- Lower half of a folding drone propeller's hub. It joins two blades to the motor.
- Datum: rotor axis on the motor's flat top, z up, mm.
- Motor: M3 threads at x ±9.5, y ±4; a shaft head 12.96 across stands 2 high in the middle and centres the hub.
- Blades turn on 8 mm steel sleeves at y ±23, each with an M5 screw through it. The roots are 24 wide and 8 thick with flat flanks; 20 mm washers under them lie at z 11.
- An upper plate, underside at z 20.5 and 12 wide in the middle, ties the sleeves' tops.
- Each blade must stop 93 degrees from straight out, either way.
- Loads: 1.8 kN pull a blade, half of it here; 86 N lift; 3.7 N m.
- The propeller comes off as one unit, with a hex key. Outdoors; 800 a year.

Three jobs set the shape: hold the sleeves, stop the blades and let a key reach the motor screws.

The sleeves stand 2.5 mm deep in 8 mm seats, so they pass the pull to the hub sideways and the M5 screws only clamp. Below the seats the threads run on for 8.5 mm. Half of 1.8 kN over about 108 mm2 at a pivot is 8 MPa, and pulling off centre adds about 14, easy for 6061.

Between the blades stands a tower, 26 x 20.5 mm in plan. Its corners meet the roots' flat flanks at 93 degrees, so no separate stops are needed. It ends 0.2 mm below the upper plate, which therefore clamps on the sleeves alone.

Pockets open to both sides of the tower put the M3 heads at z 9, beyond the plate's waist. A 13 mm recess fits round the shaft's head with 0.04 mm play and centres the propeller, which the M3 screws in their 3.4 mm holes can't do; at 2.5 deep it stays 0.5 clear of the head's top. The hub is milled from bar in two set-ups.

The model, in CadQuery:

```python
"""Hub. The tower's corners stop each blade just past square, either way.

The motor's flat top lies at z = 49 here, not at 0.
"""

import math
import cadquery as cq

CLEAR = {2.5: 2.9, 3: 3.4, 4: 4.3, 5: 5.3}  # clearance holes
MOTOR_TOP = 49
SHAFT_HEAD = 13
PIVOT_Y, HUB_FOOT, HUB_PLATE, HUB_TOP, HUB_END_D, HUB_FOOT_D = 23, 56.5, 58, 60, 21, 13
HUB_SCREWS = [(x, y) for x in (-9.5, 9.5) for y in (-4, 4)]
ROOT_T = 8
ROOT_R = 12
WASHER_T = 0.5
WAVE_T = 0.5
PIVOT_D = 8
PIVOT_SEAT = 2.5
HUB_PLATE_Z = HUB_TOP + 2 * WASHER_T + ROOT_T + WAVE_T
TOWER_HALF = 13
TOE_IN = 3
SIDES = (1, -1)


def level(z):
    """A horizontal workplane at height z."""
    return cq.Workplane("XY", origin=(0, 0, z))


def both_sides(half):
    """A polygon from its right half."""
    return half + [(-x, y) for x, y in reversed(half)]


PIVOTS = [(0, s * PIVOT_Y) for s in SIDES]

stop = PIVOT_Y - ROOT_R / math.cos(math.radians(TOE_IN)) - TOWER_HALF * math.tan(math.radians(TOE_IN)) - 0.03

foot_pad = level(MOTOR_TOP).rect(2 * TOWER_HALF, 15).extrude(HUB_FOOT - MOTOR_TOP).edges("|Z").fillet(3)
foot = (
    level(MOTOR_TOP)
    .slot2D(2 * PIVOT_Y + HUB_FOOT_D, HUB_FOOT_D, 90)
    .extrude(HUB_FOOT - MOTOR_TOP)
    .union(foot_pad)
    .edges("|Z")
    .edges(cq.selectors.BoxSelector((-7, -8, MOTOR_TOP), (7, 8, HUB_FOOT)))
    .fillet(3.2)
)

ends = level(HUB_FOOT).pushPoints(PIVOTS).circle(HUB_END_D / 2).extrude(HUB_TOP - HUB_FOOT)
waist = [(HUB_END_D / 2, -PIVOT_Y), (TOWER_HALF, -stop), (TOWER_HALF, stop), (HUB_END_D / 2, PIVOT_Y)]
plate = level(HUB_FOOT).polyline(both_sides(waist)).close().extrude(HUB_TOP - HUB_FOOT)
tower = level(HUB_FOOT).rect(2 * TOWER_HALF, 2 * stop).extrude(HUB_PLATE_Z - 0.2 - HUB_FOOT)
pockets = (
    level(HUB_PLATE)
    .pushPoints([(s * (TOWER_HALF + 2), 0) for s in SIDES])
    .rect(2 * TOWER_HALF, 15)
    .extrude(HUB_PLATE_Z - HUB_PLATE)
    .edges("|Z")
    .fillet(3.2)
)

hub = foot.union(plate).union(ends).union(tower).cut(pockets)
hub = hub.copyWorkplane(level(MOTOR_TOP)).circle(SHAFT_HEAD / 2).cutBlind(2.5)
hub = hub.copyWorkplane(level(HUB_PLATE)).pushPoints(HUB_SCREWS).hole(CLEAR[3])
hub = hub.copyWorkplane(level(HUB_TOP)).pushPoints(PIVOTS).cboreHole(5, PIVOT_D, PIVOT_SEAT)

result = hub
```
